A flush door closes an electrics cabinet. Behind the wall's opening, something must stop the door, hide the gap and carry hinges and catches.

Datum: the rear end of the machine's base, 5 behind the cabinet, and the floor; x forward.

- The wall is 1.5 mm steel. Its opening runs from x = 60 to 624 and z = 228 to 1,139; its upper rear corner is cut off at 48 degrees from z = 883.
- The door is 4 smaller all round and lies flush in the wall.
- Two catches sit at x = 108, z = 322 and 823. Their rubber-faced cams turn toward the rear and press outward between x = 67 and 80.
- Two hinges at z = 340 and 1,020 need a flat seat from x = 636 to 658, 48 high. Their swinging arms, 30 high, pass the opening's front edge.
- An electrics plate 490 wide goes in through the opening.
- 300 a year; cardboard dust outside.

A flat ring does all of this without a fold, except that it leaves a slit of 0.5 mm open at each hinge. It is cut by laser from 1.5 mm DC01 and spot welded behind the wall.

It overlaps the wall by 14 mm for the spot welds and reaches 15 mm into the opening. The door's edge stands back 4 mm, so 11 mm of ring lies behind it: enough to stop the door and, away from the hinges, cover the gap against dust. The inner edge at x = 75 also gives each cam 8 mm to press on. The way in stays 534 mm wide, so the 490 mm plate passes.

On the hinge side the ring widens to x = 662, between z = 268 and 1,099, so both hinges are welded to a double thickness of sheet.

The hinge arms would strike the inner edge. Two notches, 38 high, let them through with 4 mm above and below.

Notches cut right out to the opening's edge at x = 624 would lay the 4 mm gap beside the door bare for 38 mm at each hinge, and let dust in. So they stop at x = 620.5, and the ring covers 3.5 mm of the gap there too. The arm reaches x = 619.6 at the ring's face, and swings past with 0.9 mm to spare. That leaves a slit of 0.5 mm beside the door, an eighth of the gap, where a little fine dust can still get in.

CAD program (FreeCAD, mm):

```python
"""Door frame. The rebate behind the door"""

import FreeCAD as App
import Part
from FreeCAD import Vector
import math

CAB_REAR = 5
CAB_HALF = 177
ROOF = 1167
KNEE = 883
RIDGE = 260
SHEET = 1.5
SLOPE = math.atan2(ROOF - KNEE, RIDGE - CAB_REAR)
DOOR_REAR = 60
DOOR_FRONT = 624
DOOR_FOOT = 228
DOOR_TOP = 1139
REBATE = 15
GAP_COVER = 3.5  # of the gap beside the door, covered at the hinge notches; more would come too near the arms
HINGE_X = 642
HINGE_Z = (340, 1020)


def block(x0, x1, y0, y1, z0, z1):
    return Part.makeBox(x1 - x0, y1 - y0, z1 - z0, Vector(x0, y0, z0))


def doorway(grow, y):
    """The door's opening, grown all round, one sheet thick and with its outer side at y."""
    rear, top, run = DOOR_REAR - grow, DOOR_TOP + grow, math.tan(SLOPE)
    knee = KNEE + grow * (1 / math.cos(SLOPE) - run)
    points = [(rear, DOOR_FOOT - grow), (DOOR_FRONT + grow, DOOR_FOOT - grow), (DOOR_FRONT + grow, top), (rear + (top - knee) / run, top), (rear, knee)]
    wire = Part.makePolygon([Vector(x, y, z) for x, z in points + points[:1]])
    solid = Part.Face(wire).extrude(Vector(0, -SHEET, 0))
    corners = [e for e in solid.Edges if e.BoundBox.YLength > SHEET / 2]
    return solid.makeFillet(3, corners)


y = CAB_HALF - SHEET
part = doorway(REBATE - 1, y)
part = part.fuse(block(DOOR_FRONT, HINGE_X + 20, y - SHEET, y, DOOR_FOOT + 40, DOOR_TOP - 40)).removeSplitter()
part = part.cut(doorway(-REBATE, y))
for z in HINGE_Z:
    part = part.cut(block(DOOR_FRONT - REBATE - 1, DOOR_FRONT - GAP_COVER, y - SHEET, y, z - 19, z + 19))

result = part.removeSplitter()
Part.show(result)
```
